- Joins the forearm's roll joint to the elbow joint of a robot arm.
- Datum: on the elbow's flat pad, in the middle of its four M5 threads; x across the elbow axis, y along it. The pad is 72 mm wide and over 100 mm long.
- In the pad: M5 threads at x = ±28, y = ±42 mm, and two 4 mm dowels that stand out 4.5 mm at (-28, -29) and (28, 29).
- The roll joint is 84 mm across. Its rear has a 69 mm bore and eight M3 threads on a 75 mm circle, the first 22.5° from x. It should sit within 10 mm of the pad.
- Cables pass through the middle; keep 50 mm open.
- The joint comes off the elbow as a unit, with screws reached from outside.
- Held load: 55 N m of bending about y. Peak twist: 54 N m.
- One a year.

Two bolt patterns have to meet within 10 mm, and the outer one must stay reachable. The adapter is an 8 mm plate, milled from 7075: a disc of 84 mm merged with a block of 72 × 96 mm. The four M5 screws sit in the block's corners, where their heads clear the round joint by about 4 mm.

The M3 screws go in first, from the pad's side. They are countersunk, so the plate lies flat on the pad. A spigot 1.5 mm high centres the joint in its bore, and a 63 mm hole lets the cables through.

Bending puts 55 / 0.056 / 2, about 0.5 kN, on each M5 screw. The dowels take the twist: 80.6 mm apart, they carry 670 N each, or 53 MPa. One stands in a round hole. The other has a slot along the line between them, so that a small error in their distance doesn't jam the plate.

The model, in OpenSCAD:

```openscad
// Forearm adapter.

$fn = 96;

FIT = 0.04;  // comes off a spigot
LEAD = 0.5;  // lead-in chamfer
SLOT_PLAY = 0.02;  // of a dowel in a slot: across it
SLOT_ROOM = 1;  // and along it
CLEAR_3 = 3.4;
CLEAR_5 = 5.5;
CIRCLE_START = 22.5;  // first hole of a circle of eight

LARGE_PAD_W = 72;
SMALL_D = 84;
SMALL_RING_CIRCLE = 75;
SMALL_REAR_BORE = 69;

ADAPTER_T = 8;
SPIGOT_L = 1.5;
ELBOW_PAD_HOLES = [28, 42];
PAD_PIN = [4, 10, 5.5];
PAD_PIN_IN = 13;
ADAPTER_PIN_DEPTH = PAD_PIN[1] - PAD_PIN[2] + 1;
BOTH = [-1, 1];
eps = 0.01;


// The holes start at z = 0 and go up.
module drilled(d, depth) {
    translate([0, 0, -eps])
        cylinder(d = d, h = depth + 2 * eps);
}

module blind(d, depth) {
    rotate_extrude()
        polygon([[0, -eps], [d / 2, -eps], [d / 2, depth], [0, depth + 0.3 * d]]);
}

module countersunk(m, clear, depth) {
    head = 2.24 * m;
    rotate_extrude()
        polygon([
            [0, -eps], [head / 2, -eps], [head / 2, 0],
            [clear / 2, (head - clear) / 2],
            [clear / 2, depth + eps], [0, depth + eps]
        ]);
}

// Lies along x, toward the other dowel: it sets the turn and leaves their distance free.
module dowel_slot(d, depth) {
    translate([0, 0, -eps])
        linear_extrude(depth + eps)
            hull()
                for (i = BOTH)
                    translate([i * (SLOT_ROOM - SLOT_PLAY) / 2, 0])
                        circle(d = d + SLOT_PLAY);
}

module adapter_outline(width, length) {
    // rounds the inner corners between disc and pad
    offset(r = -8) offset(delta = 8)
        union() {
            circle(d = SMALL_D, $fn = 192);
            offset(r = 5)
                square([width - 10, length - 10], center = true);
        }
}

module spigot(d, length) {
    translate([0, 0, -eps])
        cylinder(d = d, h = length - LEAD + eps, $fn = 192);
    translate([0, 0, length - LEAD])
        cylinder(d1 = d, d2 = d - 2 * LEAD, h = LEAD, $fn = 192);
}

// Joins a pad to the rear of a roll joint; z = 0 lies on the pad. One dowel stands in a hole, the other in a slot.
module roll_adapter(pattern, clear, width, length) {
    pin = [pattern[0], pattern[1] - PAD_PIN_IN];
    difference() {
        union() {
            linear_extrude(ADAPTER_T)
                adapter_outline(width, length);
            translate([0, 0, ADAPTER_T])
                spigot(SMALL_REAR_BORE - FIT, SPIGOT_L);
        }
        drilled(SMALL_REAR_BORE - 6, ADAPTER_T + SPIGOT_L, $fn = 192);
        for (k = [0 : 7])
            rotate([0, 0, CIRCLE_START + k * 360 / 8])
                translate([SMALL_RING_CIRCLE / 2, 0, 0])
                    countersunk(3, CLEAR_3, ADAPTER_T);
        for (i = BOTH, j = BOTH)
            translate([i * pattern[0], j * pattern[1], 0])
                drilled(clear, ADAPTER_T);
        translate([-pin[0], -pin[1], 0])
            blind(PAD_PIN[0], ADAPTER_PIN_DEPTH);
        translate([pin[0], pin[1], 0])
            rotate([0, 0, atan2(pin[1], pin[0])])
                dowel_slot(PAD_PIN[0], ADAPTER_PIN_DEPTH);
    }
}

roll_adapter(ELBOW_PAD_HOLES, CLEAR_5, LARGE_PAD_W, 2 * ELBOW_PAD_HOLES[1] + 12);
```
